We need a stand over the elbow motor where the forearm's cables arrive. Datum: elbow axis and deck; x forward, z up; mm.

- Deck: M4 threads at (-6, ±50.5) and (34, ±50.5).
- Motor: 60 square, 22 high.
- The cover rests on the stand at z = 62, with M4 screws from above at (-10, ±27.5) and (42, ±26.5).
- On top: an M32 conduit fitting at (-58, 0) with a nut 36 across flats; M12 panel parts at (-15, ±11), (12, 0) and (38, ±10).
- Three couplers snap into 2 mm sheet with 4 mm pegs, 16 apart along x. One sits at x -10, z 36 on the face y = -40, looking inward. Two sit at x 14, z 38 and 18, on the face y = 42, looking outward.

A push on the cover puts 60 N sideways on the top. Dry, 1,000 a year.

The couplers ask for 2 mm sheet, so I look first at whether that is strong enough for the whole stand. Two legs share 60 N over 62 mm of height. At a foot 56 mm wide the stress is 30 × 62 / (56 × 2² / 6) = 50 MPa at most, well within DC01.

So it is one piece, laser cut and bent four times: a flat top, two legs 84 mm apart outside, and two feet turned outward to the deck's threads. The legs span the motor and leave both ends open for leads. They widen from 56 mm at the feet to 104 mm under the top.

To the rear the top runs out in a rounded tongue, 50 mm wide, round the conduit's 32.3 mm hole. That gives the lock nut a full seat.

Pressed-in M4 nuts at the cover's four screws mean that nobody has to hold a nut inside. Zinc plating prevents rust and keeps the sheet conductive.

CAD program (FreeCAD, mm):

```python
"""Cable bracket. x and y are from the elbow axis; z = 0 lies 246 below the deck."""

import FreeCAD as App
import Part
from FreeCAD import Vector


def both_sides(*points):
    return [(x, side * y) for x, y in points for side in (1, -1)]


CLEARANCE = {3: 3.4, 4: 4.5, 5: 5.5}
CLINCH_HOLE = {3: 4.2, 4: 5.4}
GLAND_D = 32
SMALL_D = 12
PANEL_PLAY = 0.3
PEGS = [(-8, 0), (8, 0)]
PEG_HOLE = 4
CONDUIT_X = -58
DECK_Z = 246
BRACKET_T, BRACKET_Z, BRACKET_W, BRACKET_FOOT_W = 2, 308, 84, 113
BRACKET_X, BRACKET_FOOT_X, BRACKET_TAIL_R = (-52, 52), (-14, 42), 25
BRACKET_HOLES, COVER_HOLES = both_sides((-6, 50.5), (34, 50.5)), both_sides((-10, 27.5), (42, 26.5))
LAMP_AT, BUTTON_AT, ARM_USER_AT, ARM_AIR_AT = (-15, -11), (-15, 11), (12, 0), both_sides((38, 10))
ARM_COUPLER_X, ARM_COUPLER_Z = -10, 282  # on the inside of one leg
LIFT_COUPLER_X = 14
LIFT_COUPLER_Z = (284, 264)


def side_view(points, y):
    """A polygon of (x, z), drawn at y."""
    corners = [Vector(x, y, z) for x, z in points]
    return Part.Face(Part.makePolygon(corners + corners[:1]))


def bracket_top():
    """The bracket's flat top, between the bends."""
    half, (x0, x1) = BRACKET_W / 2 - 2 * BRACKET_T, BRACKET_X
    z, r = BRACKET_Z - BRACKET_T, BRACKET_TAIL_R
    outline = [(CONDUIT_X, -r), (x0, -r), (x0, -half), (x1, -half), (x1, half), (x0, half), (x0, r), (CONDUIT_X, r)]
    corners = [Vector(x, y, z) for x, y in outline]
    tail = Part.Arc(corners[-1], Vector(CONDUIT_X - r, 0, z), corners[0]).toShape()
    top = Part.Face(Part.Wire(Part.makePolygon(corners).Edges + [tail])).extrude(Vector(0, 0, BRACKET_T))
    holes = []
    for places, d in (([(CONDUIT_X, 0)], GLAND_D + PANEL_PLAY), ([LAMP_AT, BUTTON_AT, ARM_USER_AT, *ARM_AIR_AT], SMALL_D + PANEL_PLAY), (COVER_HOLES, CLINCH_HOLE[4])):
        holes += [Part.makeCylinder(d / 2, BRACKET_T, Vector(x, y, z)) for x, y in places]
    return top.cut(holes)


def bracket_leg():
    """A leg's rear and front edges as (x, z), from the foot up."""
    knee, hip = DECK_Z + 7 * BRACKET_T, BRACKET_Z - 7 * BRACKET_T
    return [[(foot, knee), (top, hip)] for foot, top in zip(BRACKET_FOOT_X, BRACKET_X)]


def arm_coupler():
    """The signal coupler's seat, with z pointing away from the leg."""
    return App.Placement(Vector(ARM_COUPLER_X, BRACKET_T - BRACKET_W / 2, ARM_COUPLER_Z), App.Rotation(Vector(1, 0, 0), -90))


def lift_couplers():
    """The seats of the lift motor's two couplers, which stand open to the side once the cover is off."""
    return [App.Placement(Vector(LIFT_COUPLER_X, BRACKET_W / 2, z), App.Rotation(Vector(1, 0, 0), -90)) for z in LIFT_COUPLER_Z]


t, y, (rear, front) = BRACKET_T, BRACKET_W / 2, bracket_leg()

path = [(y - 4 * t, BRACKET_Z), (y, BRACKET_Z), (y, DECK_Z + t), (BRACKET_FOOT_W / 2, DECK_Z + t), (BRACKET_FOOT_W / 2, DECK_Z), (y - t, DECK_Z), (y - t, BRACKET_Z - t), (y - 4 * t, BRACKET_Z - t)]
section = Part.Face(Part.makePolygon([Vector(-100, *p) for p in path + path[:1]]))
leg = section.extrude(Vector(200, 0, 0))
for corner, radius in ((1, 2 * t), (2, t), (5, 2 * t), (6, t)):
    middle = Vector(0, *path[corner])
    leg = leg.makeFillet(radius, [e for e in leg.Edges if (e.CenterOfMass - middle).Length < 0.001])
bracket = leg.fuse(leg.mirror(Vector(0, 0, 0), Vector(0, 1, 0)))

outline = side_view([(rear[0][0], DECK_Z), *rear, (rear[1][0], BRACKET_Z), (front[1][0], BRACKET_Z), *front[::-1], (front[0][0], DECK_Z)], -100)
bracket = bracket.common(outline.extrude(Vector(0, 200, 0)))
bracket = bracket.fuse(bracket_top()).removeSplitter()

holes = [Part.makeCylinder(CLEARANCE[4] / 2, t, Vector(hole_x, hole_y, DECK_Z)) for hole_x, hole_y in BRACKET_HOLES]
for seat in (arm_coupler(), *lift_couplers()):
    for peg in PEGS:
        holes.append(Part.makeCylinder(PEG_HOLE / 2, t, Vector(*peg, -t)).transformed(seat.toMatrix()))

result = bracket.cut(holes).removeSplitter()
Part.show(result)
```
